- Holds a 0.2 kg laser scanner above the front axle beam of a robot.
- Datum: the scanner's middle, x to the rear; heights from the steel pad below.
- The scanner is 60 square. Its underside must lie 88 high, on four M3 screws in a 44 mm square put in from below.
- The pad offers two M5 threads at (60, ±16).
- Under the scanner a beam rocks by 1.75° on a pivot. Within 45 of the middle it reaches 71 high. Its bearings reach x 32, and its pin, 42 high, reaches x 36.
- An upright tray starts at x 77.
- The scanner must keep its aim while the robot drives and brakes.
- 300 a year, indoors.

The threads are behind the beam and the scanner is above it, so the bracket is a Z: a foot to the rear, an upright, and a shelf reaching forward over the pivot.

The upright has little room. Its front face stands at x 38.5, which clears the pin's end by 2.5. The foot runs back to x 72 and stops 5 short of the tray.

I use 3 mm DC01, laser cut, bent twice and zinc plated. The shelf's top is at 88 and its underside at 85, about 14 above the beam at rest, so the rocking never reaches it. The full 60 mm width gives the scanner a flat seat and stiffens the upright. The holes are clear ones: 3.4 for the scanner's screws and 5.5 for the pad's.

The part in CadQuery (millimetres):

```python
"""Scanner bracket."""

import cadquery as cq

SCANNER_SIDE = 60
CLEAR = {3: 3.4, 4: 4.5, 5: 5.5, 6: 6.6, 8: 9}
STIFF_T = 3
SCANNER_SPINE, SCANNER_SCREWS, SCANNER_FEET = [(72, 1.5, 0), (40, 1.5, 3), (40, 86.5, 3), (-30, 86.5, 0)], 44, [(60, -16), (60, 16)]

(foot_x, foot_z, _), (web_x, _, bend), (_, top_z, _), (top_x, _, _) = SCANNER_SPINE
half = STIFF_T / 2

outer_bends = (
    cq.selectors.NearestToPointSelector((web_x - half, 0, foot_z - half))
    + cq.selectors.NearestToPointSelector((web_x + half, 0, top_z + half))
)
inner_bends = (
    cq.selectors.NearestToPointSelector((web_x + half, 0, foot_z + half))
    + cq.selectors.NearestToPointSelector((web_x - half, 0, top_z - half))
)

bracket = (
    cq.Workplane("XZ")
    .polyline([
        (foot_x, foot_z - half),
        (web_x - half, foot_z - half),
        (web_x - half, top_z - half),
        (top_x, top_z - half),
        (top_x, top_z + half),
        (web_x + half, top_z + half),
        (web_x + half, foot_z + half),
        (foot_x, foot_z + half),
    ])
    .close()
    .extrude(SCANNER_SIDE / 2, both=True)
    .edges(outer_bends)
    .fillet(bend + STIFF_T)
    .edges(inner_bends)
    .fillet(bend)
)

bracket = (
    bracket
    .copyWorkplane(cq.Workplane("XY", origin=(0, 0, STIFF_T)))
    .pushPoints(SCANNER_FEET)
    .hole(CLEAR[5], STIFF_T)
    .copyWorkplane(cq.Workplane("XY", origin=(0, 0, top_z + half)))
    .rarray(SCANNER_SCREWS, SCANNER_SCREWS, 2, 2)
    .hole(CLEAR[3])
)

result = bracket
```
